A satellite's mast rises on three rods. This part guides one of them at the top of its housing and ends the stroke. Heights are from the housing's top face.

- Rod: 14 mm, aluminium, sliding 260 mm.
- Housing: aluminium, 22 mm outside, with an M20 × 1 thread 10 mm deep and a 19 mm bore below it.
- Stop: a sleeve on the rod, 17 mm outside and 14.2 mm inside, must come to rest at −49 mm. It arrives at 50 mm/s and then presses with 17 N.
- A coiled lead leaves 28 mm of free width round the housing's top.
- Dry, in vacuum, −40 to +60 °C, fitted at 20 °C.
- It must come out from above, to free the rod. Six a year.

No grease is allowed, so the bush is acetal, which slides dry on the aluminium rod. It is turned with nose, thread and bore in one chucking, so the rod runs true to the thread.

The bore is 14.2 mm. Cooled by 60 K it closes on the rod by about 0.08 mm, and 0.12 mm of play remains. The nose reaches down to −49 mm, and its end is the stop. The sleeve meets it on 69 mm², so 17 N is only 0.25 MPa. With the flange, the bore guides the rod over 55 mm.

The nose is 18.4 mm across and stays clear of the housing's bore, so only the short thread locates it. The flange is 22 mm, flush with the housing, and 6 mm thick. A 2 mm relief under it lets the flange seat fully.

A smooth round flange couldn't be unscrewed: the lead leaves only 3 mm beside it, too little for fingers or a spanner. So the flange's top face has a slot 3 mm wide and 3 mm deep, straight across the bore, with 3 mm of flange left under it. A tube key with two tongues, at most 27 mm outside and open along one side to pass the rod, turns it from above.

The model, in CadQuery:

```python
"""Guide bush."""

import cadquery as cq

RELIEF_L = 2
UPRIGHT_D = 14
TUBE_D = 22
TUBE_WALL = 1.5
TUBE_THREAD = 20
TUBE_THREAD_L = 8
BUSH_BORE = UPRIGHT_D + 0.2
BUSH_FLANGE = 6
BUSH_L = 49
KEY_SLOT_W = 3
KEY_SLOT_DEPTH = 3


def section_of(*points):
    """Half the section of a round piece, as (radius, height), ready to revolve about z."""
    return cq.Workplane("XZ").polyline(points).close()


TUBE_BORE = TUBE_D - 2 * TUBE_WALL
TUBE_NECK = TUBE_BORE - 0.6


def make_guide_bush():
    """Screws into the top of a guide head; the origin is under its flange. Its lower end meets the stop sleeve.
    A tube key turns it by the slot across its flange."""
    thread, nose = TUBE_THREAD / 2, TUBE_NECK / 2
    bush = (
        section_of((0, -BUSH_L), (nose - 0.5, -BUSH_L), (nose, -BUSH_L + 0.5), (nose, -TUBE_THREAD_L), (thread, -TUBE_THREAD_L + 0.8), (thread, -RELIEF_L), (nose, -RELIEF_L), (nose, 0),
                   (TUBE_D / 2, 0), (TUBE_D / 2, BUSH_FLANGE - 0.5), (TUBE_D / 2 - 0.5, BUSH_FLANGE), (0, BUSH_FLANGE))
        .revolve(360, (0, 0, 0), (0, 1, 0))
        .faces(">Z").workplane(origin=(0, 0, BUSH_FLANGE))
        .hole(BUSH_BORE)
    )
    key_slot = (
        cq.Workplane("XY", origin=(0, 0, BUSH_FLANGE))
        .box(2 * TUBE_D, KEY_SLOT_W, 2 * KEY_SLOT_DEPTH)  # half of it stands above the flange
    )
    return bush.cut(key_slot)


result = make_guide_bush()
```
